Design the first seat of the flexible strip that runs along the back of a glove's finger. A clip snaps into it from above, and the strip's next link is welded under it.

Datum: the clip's middle, on the cloth, x toward the fingertip. The clip's foot is 5 mm long, 7 mm wide at its waist and 9.4 over its barbs. The barbs' shoulders are 2.4 mm above the cloth, their tips 1.1, and the clip's body rests at 4 mm. The next link's tongue is 1 mm thick and 15 mm wide, centred at y = 1, and reaches back to x = -3.2. Beyond x = 4.6 that link is 19.6 mm wide. Bellows crests before and behind leave the room from x = -4.8 to 4.8. The next finger's strip has its middle 24 mm away.

The strip pulls with up to 17.6 N, for 200,000 strokes. The underside is bonded to neoprene. Yearly need: 150,000.

This seat must hold a barbed foot, take a welded tongue and lie on a soft finger. I mould it in TPU, which gives way as the barbs pass and can be high-frequency welded to the next link.

It is 9 mm long, which leaves at least 0.3 mm to the crests, 20 mm wide and 4 mm high, where the clip's body rests. The top edges have a 1 mm radius. The hole is stepped: 7.1 mm wide at the top and 9.8 below, so two lips 1.6 mm thick stand over the barbs.

Underneath, a recess 15.2 mm wide and 1 mm deep takes the tongue flush, which also closes the hole from below. Around the hole about 54 mm² remains for the weld, so 17.6 N shears it at some 0.33 MPa. A pocket cores out the wide end and leaves a 1.2 mm skin.

CAD program (CadQuery, mm):

```python
"""Strip root."""

import cadquery as cq

PLAY = 0.2
STRIP_W, STRIP_Y, WEB_T = 20, 1, 1  # its middle lies at y = 1, beside the clips' middle
SEAT_L, SEAT_H, SEAT_R, SEAT_DRAFT = 9, 4, 1, 3
TONGUE_W, TONGUE_X = 15, -3.2  # it begins there, from the middle of the seat
POCKET_L, POCKET_W, POCKET_Y, SEAT_SKIN = 4.6, 3, 7.7, 1.2  # it cores out the wide end of a seat
FOOT_L = 5
FOOT_W = 7
FOOT_BARB = 1.2
FOOT_LIP = 1.6


def make_seat_core():
    """What is hollow in a seat: a stepped hole, under whose two lips the foot's barbs snap, a pocket, and the recess for the next link's tongue"""
    standing = (True, True, False)
    core = cq.Workplane("XY")
    for width, height in ((FOOT_W + PLAY / 2, SEAT_H), (FOOT_W + 2 * (FOOT_BARB + PLAY), SEAT_H - FOOT_LIP)):
        core = core.union(cq.Workplane("XY").box(FOOT_L + PLAY, width, height, centered=standing))
    pocket = (
        cq.Workplane("XY", origin=(0, POCKET_Y, 0))
        .placeSketch(cq.Sketch().rect(POCKET_L, POCKET_W).vertices().fillet(0.6))
        .extrude(SEAT_H - SEAT_SKIN, taper=SEAT_DRAFT)
    )
    recess = cq.Workplane("XY", origin=(TONGUE_X - PLAY / 2, STRIP_Y, 0)).box(
        SEAT_L / 2 - TONGUE_X + PLAY / 2, TONGUE_W + PLAY, WEB_T, centered=(False, True, False)
    )
    return core.union(pocket).union(recess)


outline = cq.Sketch().rect(SEAT_L, STRIP_W).vertices().fillet(SEAT_R + 0.3)
web = cq.Workplane("XY", origin=(0, STRIP_Y, 0)).placeSketch(outline).extrude(WEB_T)
seat = (
    cq.Workplane("XY", origin=(0, STRIP_Y, WEB_T))
    .placeSketch(outline)
    .extrude(SEAT_H - WEB_T, taper=SEAT_DRAFT)
)

result = web.union(seat).faces(">Z").edges().fillet(SEAT_R).cut(make_seat_core())
```
